- A coloured trim tile for the left chest of a toy robot. It carries no load, but a child's fingernail must not lift it.
- Datum: the centre of the hole in the chest, at the surface of its pad. X points to the robot's left, Y up, Z forward.
- The pad is flat and faces along (0.43, 0.13, 1), which leans 24 degrees from Z.
- Pad corners in X, Y: (3.0, 6.2), (-5.2, 1.3), (-2.9, -6.1) and (5.0, -1.6), rounded to about 1.6 mm. A border of the pad should stay in view.
- The hole is 2.5 mm across, runs along Z, and goes through the wall.
- The chest is ABS. The tile is never taken off again.
- Dry rooms, handled daily. 100,000 a year.

The tile only has to sit in the right place and stay there. It is moulded in coloured ABS, which cements well to a chest of the same plastic and needs no paint.

It follows the pad's four-sided outline about 0.9 mm inside its edge, with 0.7 mm corners, and is 1.1 mm thick. Its back is parallel to the pad and leaves 0.06 mm for the cement.

One peg of 2.4 mm enters the 2.5 mm hole by about 2.6 mm, with a 0.3 mm lead-in. It stands along Z, as the hole does, not square to the tile. A single round peg therefore also sets the tile's turn, but only roughly. Its 0.1 mm of play over 2.3 mm of full width lets it tilt 2.5 degrees, so the tile can turn about 6 degrees either way (2.5 / sin 24) with its back still flat. That shifts the border by up to 0.5 mm, so it must be evened by eye before the cement grips. The peg's root ends inside the tile, short of its visible face. The sides lean 1 degree for the mould.

The part in build123d (millimetres):

```python
"""Left chest insert."""

import math
from build123d import *

CEMENT = 0.06  # gap under cemented trim
LEAD = 0.3  # chamfers on pegs, pins and bores
PEG_D = 2.4
INSERT_TILT = (0.43, 0.13, 1)
INSERT = ((2.4, 4.8, 0.7), (-4.1, 0.9, 0.7), (-2.4, -4.8, 0.7), (4, -1.2, 0.7))
TRIM_T = 1.1


def segments(points):
    """Start, middle and end of each line and arc through corners (X, Y), or (X, Y, radius) where they are rounded."""
    area = sum(a[0] * b[1] - a[1] * b[0] for a, b in zip(points, (*points[1:], points[0])))
    corners = [(Vector(p[:2]), p[2] if len(p) > 2 else 0) for p in (points if area > 0 else points[::-1])]
    arcs, out = [], []
    for (a, _), (b, r), (c, _) in zip(corners[-1:] + corners, corners, corners[1:] + corners[:1]):
        u, v = (a - b).normalized(), (c - b).normalized()
        half = math.acos(max(u.dot(v), -1)) / 2
        arcs.append((b + u * r / math.tan(half), b + (u + v).normalized() * (r / math.sin(half) - r) if r else b, b + v * r / math.tan(half)))
    for arc, onward in zip(arcs, arcs[1:] + arcs[:1]):
        out += [arc, (arc[2], (arc[2] + onward[0]) / 2, onward[0])]
    return [s for s in out if (s[0] - s[2]).length > 1e-6]


def outline(points):
    """A flat face through such corners."""
    face = Face(Wire([Edge.make_line(a, c) if (a + c - b * 2).length < 1e-9 else Edge.make_three_point_arc(a, b, c) for a, b, c in segments(points)]))
    return face if face.normal_at().Z > 0 else -face


def widened(points, by):
    """The corners of an outline that lies so far outside this one."""
    area = sum(a[0] * b[1] - a[1] * b[0] for a, b in zip(points, (*points[1:], points[0])))
    out = []
    for a, b, c in zip((points[-1], *points), points, (*points[1:], points[0])):
        u, v = (Vector(q[1] - p[1], p[0] - q[0]).normalized() * math.copysign(1, area) for p, q in ((a, b), (b, c)))
        move = (u + v) * (by / (1 + u.dot(v)))
        radius = max(b[2] + by * math.copysign(1, u.cross(v).Z * area), 0.3) if len(b) > 2 else 0
        out.append((b[0] + move.X, b[1] + move.Y, *((radius,) if radius else ())))
    return out


def prism(points, z0, z1, draft=1.0):
    """An outline at z0, extruded to z1; it narrows on the way, or widens if the draft is negative."""
    way = math.copysign(1, z1 - z0)
    solid = Solid.extrude(outline(points).translate((0, 0, z0)), (0, 0, z1 - z0))
    walls = [f for f in solid.faces() if abs(f.normal_at().Z) < 0.5]
    return solid.draft(walls, Plane((0, 0, z0), z_dir=(0, 0, way)), draft) if draft else solid


def footing(at, z0, z1):
    return Plane((*at[:2], z0), x_dir=(1, 0, 0), z_dir=(0, 0, math.copysign(1, z1 - z0)))


def half_section(profile):
    """A face to revolve about Z, through corners (radius, height) or (radius, height, fillet)."""
    return Plane.XZ * outline(profile)


def turned(profile, at=Plane.XY):
    return at * Solid.revolve(half_section(profile), 360, Axis.Z)


def peg(at, root, tip, d=PEG_D):
    r, high = d / 2, abs(tip - root)
    return turned(((0, 0), (r, 0), (r, high - LEAD), (r - LEAD, high), (0, high)), footing(at, root, tip))


def insert_plate(points, low, high):
    """A slab between two levels over the chest's slanted pad, about the insert's middle."""
    pad = Plane((0, 0, 0), z_dir=INSERT_TILT)
    return prism(widened(points, 0.15), -8, 6).split(pad.offset(high), Keep.BOTTOM).split(pad.offset(low), Keep.TOP)


with BuildPart() as tile:
    add(insert_plate(INSERT, CEMENT, CEMENT + TRIM_T))
    add(peg((0, 0), 0.65, -2.6))

result = tile.part
```
